A camera head pans on an upright shaft, which runs through a fixed carrier. This part joins the shaft's lower end to the rest of the head. Origin: shaft axis, carrier's mid-height; x points to the camera.

The carrier is round, 39 mm in radius, from z = -50 to 50. A ring on the shaft ends at z = -55; below it the shaft has a flatted end, 11.9 x 7.9 mm with round ends, down to z = -62, tapped M5. A bridge from the shaft's top lands at z = 72, with two screws at x = 50, y = ±9. Two cheeks for the camera's tilt axis bolt on at y = ±17, with M4 at x = 50, z = -10 and -50. Covers need M3 at x = 50, z = 40.

Two 8 mm pins hang from the carrier to z = -62, 30 mm from the axis. This part must hit them at ±100° of pan, when they stand 44.4° off x. It carries 3 kg at x = 200, plus a 100 N pull there. Leads start at x = 62. 200 a year.

The part has to reach round the carrier, so it is an L: a floor under the shaft and a wall in front. The wall starts at x = 42, 3 mm clear of the carrier, and is 16 mm thick, which gives the side threads and the bridge's screws enough metal.

Its width of 34 mm suits both neighbours. It is the cheeks' spacing, and it meets the stop pins: 30 x sin 44.4° - 4 = 17 mm.

The floor is 8 mm thick, 1 mm more than the shaft's flatted end, so a washer and screw clamp it. Its 12 x 8 mm slot drives the head. Weight and pull give 129 N x 0.2 m = 26 N m. If the floor took all of that, it would see 93 MPa beside the slot, about a third of what 6061-T6 stands.

It is milled from plate, with a 6.5 mm radius in the corner, and anodised.

The part in OpenSCAD (millimetres):

```openscad
// Head spine.

$fn = 96;

BRIDGE_Z = 72;
FRAME_HALF = 17;
CHEEK_SCREWS = [[50, -10], [50, -50]];
HEAD_COVER_SCREWS = [[50, 40]];

FOOT_Z = -63;
FOOT_TOP = -55;
FRONT_X = 42;
BACK_X = 58;
INNER_RADIUS = 6.5;
eps = 0.01;

module frame_outline() {
    hull() {
        circle(FRAME_HALF);
        translate([0, -FRAME_HALF])
            square([BACK_X, 2 * FRAME_HALF]);
    }
}

// Space in front of the spine and above the foot, drawn in x and z.
module head_space() {
    hull() {
        translate([-30, FOOT_TOP])
            square([FRONT_X - INNER_RADIUS + 30, 90 - FOOT_TOP]);
        translate([-30, FOOT_TOP + INNER_RADIUS])
            square([FRONT_X + 30, 90 - FOOT_TOP - INNER_RADIUS]);
        translate([FRONT_X - INNER_RADIUS, FOOT_TOP + INNER_RADIUS])
            circle(INNER_RADIUS);
    }
}

module drive_end() {
    hull()
        for (x = [-2, 2])
            translate([x, 0])
                circle(4);
}

// Blind holes from one side face in to a distance from the middle, at [x, z] places.
module side_holes(d, side, end, places) {
    for (p = places)
        translate([p[0], side * end, p[1]])
            rotate([-side * 90, 0, 0])
                cylinder(d = d, h = FRAME_HALF - end + eps);
}

module head_spine() {
    difference() {
        translate([0, 0, FOOT_Z])
            linear_extrude(BRIDGE_Z - FOOT_Z)
                frame_outline();

        rotate([90, 0, 0])
            linear_extrude(40, center = true)
                head_space();

        translate([0, 0, FOOT_Z - eps])
            linear_extrude(FOOT_TOP - FOOT_Z + 2 * eps)
                drive_end();

        for (side = [-1, 1]) {
            side_holes(4, side, 5, CHEEK_SCREWS);
            side_holes(3, side, 5.5, HEAD_COVER_SCREWS);
        }

        for (y = [-9, 9])
            translate([50, y, BRIDGE_Z - 16])
                cylinder(d = 4, h = 16 + eps);
    }
}

head_spine();
```
